A thumb turns this piece, at no more than 6 N, to lift a steam valve's stem by 2.1 mm at half steam and 4 mm at full, and each setting must hold itself. In mm from the pivot, with heights from the stem's axis, the stem's hook has a round nose of 0.8 radius, centred 4.8 out at dry and 2.2 high, and pulls with up to 8 N; a half-round cradle 8.2 to 8.4 across, drafted 1.5°, takes that pull up to 3.7 high, and a slot 3.7 wide at 7.3 to 8.7 steadies the top. The housing leaves a radius of 12.3 up to 3.5 high, narrowing to 10.6 at 7, and has a flange 7.5 behind the pivot; the cap stops the swing 42° either side of the middle, bearing about 13 out, while 30 N acts 20 out. Yearly need: 300,000.

Thumb lever, cam and bearing are one moulding, so no joint has to carry torque. PA6 is an unlike partner for an acetal hook and is tough at the stop.

The cam's base circle is also the journal, 8 mm across at the hook's top, and a 3.4 mm pin steadies the upper end. Both are pulled along the pivot. The track has 1.5° of draft and lies in one mould half, so no parting line crosses it.

Half steam comes after 45° and full after 74°, which leaves 5° of overrun at each stop. A crest before each steam setting drops the hook into a hollow. The crests are rounded to 0.7 mm.

The paddle reaches 20.2 mm out. At the stop, 30 N × 7 mm = 210 N·mm acts on a section about 5.5 mm high and 2.9 mm thick: 27 MPa, against about 50 MPa for damp PA6. Wheel and drum are cored from below.

The part in FreeCAD (millimetres):

```python
"""Selector."""

import FreeCAD as App
import Part
from FreeCAD import Vector
from math import cos, radians, sin, sqrt, tan

DRAFT, CORE_DRAFT = 1, 0.6
PLAY, SNUG = 0.3, 0.1  # in a running fit, and in a seat
CORNER_R, EDGE_R, SMALL_R = 0.8, 0.5, 0.3
FAR = 40  # reaches beyond the part in any direction
FLANGE_X = 7.5
WHEEL_R, WHEEL_TOP_R, WHEEL_CROWN = 12, 9.5, 15
WHEEL_LOW, WHEEL_TOP = -1, 7
WHEEL_WALL, WHEEL_BACK = 1.2, 0.8
PADDLE_R, PADDLE_RAKE, PADDLE_NOSE_R = 20.2, 1, 3
PADDLE_ROOT_T, PADDLE_TIP_T, PADDLE_DRAFT = 5.2, 2.8, 5  # its thickness at the pivot and at the tip; it thins upward
PADDLE_ROOT_Z, PADDLE_TIP_Z = 0.1, 2.2  # its lower edge, at the pivot and at the tip
PADDLE_PLAN = [(0, PADDLE_ROOT_T / 2), (-PADDLE_R, PADDLE_TIP_T / 2)]
PIVOT_D, PIVOT_TOP = 3.4, 9.5
SWING, OVERRUN = 74, 5  # from dry to full steam, and on to each stop
STOP = SWING / 2 + OVERRUN
HALF_TURN, HALF_LIFT, STROKE = 45, 2.1, 4  # the first ramp starts nearer the pivot, so it takes more of the swing
CAM_LIFT = [(0, 0), (36, 3.2), (HALF_TURN, HALF_LIFT), (68, 4.7), (SWING, STROKE), (94, 4.8)]  # (turn, lift)
SHANK_D, HOOK_R = 4.4, 0.8  # the stem's shank ends in a round-nosed hook, which follows the cam
CAM_R = 4.8  # from the pivot to the centre of the hook's nose at dry
CAM_DRAFT = 1.5  # the loaded hook leans as much
CAM_LEAN = (WHEEL_TOP - SHANK_D / 2) * tan(radians(CAM_DRAFT))
CREST_R = 0.7  # rounded, the crests stand 0.45 above the hollow at half steam and 0.2 above that at full


def mirrored(half):
    """A whole outline from its points on the +y side."""
    whole = half + [(x, -y) for x, y in reversed(half) if y]
    return Part.makePolygon([Vector(x, y, 0) for x, y in whole + whole[:1]])


def polar(radius, angle):
    return Vector(radius * cos(radians(angle)), radius * sin(radians(angle)), 0)


def tapered(outline, height, draft):
    """A solid that rises from an outline and narrows by the draft."""
    top = outline.makeOffset2D(-height * tan(radians(draft)), join=2)
    return Part.makeLoft([outline, top.translated(Vector(0, 0, height))], True, True)


def arc_round(centre, start, end):
    """The short arc from start to end."""
    middle = (start + end) * 0.5 - centre
    return Part.Arc(start, centre + middle.normalize() * (start - centre).Length, end).toShape()


def wheel_body(inset=0):
    """The whole crowned wheel, made smaller by inset."""
    top = Vector(WHEEL_TOP_R - 0.7 * inset, 0, WHEEL_TOP - inset)
    rim = Vector(WHEEL_R - inset, 0, WHEEL_LOW)
    crown_r = WHEEL_CROWN - inset
    chord = rim - top
    outward = Vector(-chord.z, 0, chord.x).normalize()
    crown_centre = (top + rim) * 0.5 - outward * sqrt(crown_r**2 - (chord.Length / 2) ** 2)

    # the rounded edge touches the flat top and the crown
    edge_z = top.z - EDGE_R
    edge_x = crown_centre.x + sqrt((crown_r - EDGE_R) ** 2 - (edge_z - crown_centre.z) ** 2)
    edge_centre = Vector(edge_x, 0, edge_z)
    on_top = Vector(edge_x, 0, top.z)
    on_crown = crown_centre + (edge_centre - crown_centre) * (crown_r / (crown_r - EDGE_R))

    section = Part.Wire([
        Part.makePolygon([rim, Vector(0, 0, WHEEL_LOW), Vector(0, 0, top.z), on_top]),
        arc_round(edge_centre, on_top, on_crown),
        arc_round(crown_centre, on_crown, rim),
    ])
    return Part.Face(section).revolve(Vector(0, 0, 0), Vector(0, 0, 1), 360)


def cam_outline():
    """The path of the hook's centre round the selector, less the hook's radius"""
    def centre(turn, radius):
        return polar(radius, 180 + SWING / 2 - turn)

    track = [(turn, CAM_R + lift) for turn, lift in reversed(CAM_LIFT)]
    last_turn = track[0][0]
    path = []
    for (start, high), (end, low) in zip(track, track[1:]):  # ramps of even slope
        middle = centre((start + end) / 2, sqrt(low * high))
        path.append(Part.Arc(centre(start, high), middle, centre(end, low)).toShape())
    back = centre(last_turn, CAM_R)
    path.append(Part.Arc(centre(*track[-1]), centre((last_turn + 360) / 2, CAM_R), back).toShape())
    path.append(Part.LineSegment(back, centre(*track[0])).toShape())
    inner = Part.Wire(path).makeOffset2D(-HOOK_R - CREST_R)
    return inner.makeOffset2D(CREST_R + CAM_LEAN)  # rounds the crests


nose = Vector(PADDLE_RAKE - PADDLE_R, 0, WHEEL_TOP)
tip = Vector(-PADDLE_R, 0, PADDLE_TIP_Z)
root = Vector(0, 0, PADDLE_ROOT_Z)
paddle = Part.Face(Part.makePolygon([root, Vector(0, 0, WHEEL_TOP), nose, tip, root]))
paddle = paddle.extrude(Vector(0, 2 * PADDLE_ROOT_T, 0)).translated(Vector(0, -PADDLE_ROOT_T, 0))
for corner, radius in ((nose, PADDLE_NOSE_R), (tip, CORNER_R)):
    paddle = paddle.makeFillet(
        radius, [edge for edge in paddle.Edges if edge.CenterOfMass.isEqual(corner, 0.01)]
    )
plan = tapered(mirrored(PADDLE_PLAN), PIVOT_TOP, PADDLE_DRAFT)
selector = paddle.common(plan)
faces = sorted(selector.Faces, key=lambda face: face.CenterOfMass.y)
selector = selector.makeFillet(SMALL_R, faces[0].Edges + faces[-1].Edges)
selector = selector.fuse(wheel_body()).cut(wheel_body(WHEEL_WALL))

# half a wheel, whose cut corners clear the flange
half_wheel = [
    (x, (FLANGE_X - PLAY - x * cos(radians(STOP))) / sin(radians(STOP)))
    for x in (WHEEL_BACK, -FAR)
]
selector = selector.common(
    tapered(mirrored(half_wheel), PIVOT_TOP, DRAFT).translated(Vector(0, 0, WHEEL_LOW))
)

# the cam reaches down to the stem's axis
cam_top = cam_outline()
cam_low = cam_top.makeOffset2D(-WHEEL_TOP * tan(radians(CAM_DRAFT)), join=2)
cam = Part.makeLoft([cam_top.translated(Vector(0, 0, WHEEL_TOP)), cam_low], True, True)
selector = selector.fuse(cam)

# cored from below
core = cam_outline().makeOffset2D(-WHEEL_WALL - CORNER_R).makeOffset2D(CORNER_R - SNUG)
selector = selector.cut(tapered(core, WHEEL_TOP - WHEEL_WALL, CORE_DRAFT))

# pivot
pivot_h = PIVOT_TOP - WHEEL_TOP
selector = selector.fuse(
    Part.makeCone(
        PIVOT_D / 2,
        PIVOT_D / 2 - pivot_h * tan(radians(CORE_DRAFT)),
        pivot_h,
        Vector(0, 0, WHEEL_TOP),
    )
)

result = selector.removeSplitter()
Part.show(result)
```
